This pin carries the release lever of a laboratory plate carrier and passes through the wall of a tray that may hold spilled liquid. Positions run from its tray end.
- 0 to 11.5 mm: plastic housing, bore 4.1 mm.
- 12 to 27 mm: blind socket in the lever, 4.2 mm, which turns 17° on the still pin.
- 20.75 to 24.25 mm: a housing saddle backs the pin against sideways load.
- Lever load centred at 14.75 mm: 70 N in use, about 310 N sideways if the lever is pulled hard against its stop. That pull also lifts with 80 N, centred at 27.5 mm.
- An M3 set screw at 7.5 mm, from below, must keep the pin in.
- A 2.5 x 1 mm O-ring must seal the bore near the tray.
- Up to 100 °C, wiped with water and ethanol. Fitted by hand from the tray side, without a press.

Hand fitting into a 4.1 mm bore sets a plain 4 mm pin, 27 mm long, with 0.4 mm chamfers to lead it in. Between housing and saddle it spans 9.25 mm. The 310 N load gives about 650 N·mm, and with a section modulus of 6.3 mm³ that is 104 MPa. The 80 N lift, taken as a cantilever, adds 80 x 16 = 1,280 N·mm, at most 330 MPa in the 3.4 mm groove. 17-4PH stainless carries both and stands the wiping.

It is turned on ground bar, so only the ends and two grooves are cut. The first groove, 2.4 mm from the tray end, is 2.5 mm in diameter. It leaves 0.8 mm of radial room for the 1 mm cord, a 20% squeeze. The second, at 7.5 mm, is 3.4 mm in diameter and 3.4 mm wide, and takes the set screw's point. Both lie inside the housing's bore.

The part in OpenSCAD (millimetres):

```openscad
// Pivot pin. Origin on its tray end, +Z toward the lever.

$fn = 96;

BODY_W = 145;
LEVER_W = 16.5;
PIN_D = 4;
PIN_L = 27;
PIN_GRIP = 15;
PIN_CHAMFER = 0.4;
GROOVE_D = 3.4;
GROOVE_W = 3.4;
GROOVE_Y = -51.5;
RING_BORE = 2.5;
RING_GROOVE_W = 1.4;
RING_AT = 2.4;
LEVER_Y = -BODY_W / 2 + LEVER_W;
PIN_Y = LEVER_Y - PIN_GRIP + PIN_L;  // its tray end
PIN_GROOVES = [[RING_BORE, RING_GROOVE_W, RING_AT], [GROOVE_D, GROOVE_W, PIN_Y - GROOVE_Y]];

module pin_profile() {
    r = PIN_D / 2;
    polygon([
        [0, 0],
        [r - PIN_CHAMFER, 0],
        [r, PIN_CHAMFER],
        [r, PIN_L - PIN_CHAMFER],
        [r - PIN_CHAMFER, PIN_L],
        [0, PIN_L]
    ]);
}

module pin() {
    rotate_extrude()
        difference() {
            pin_profile();
            for (g = PIN_GROOVES)
                translate([g[0] / 2, g[2] - g[1] / 2])
                    square([PIN_D, g[1]]);
        }
}

pin();
```
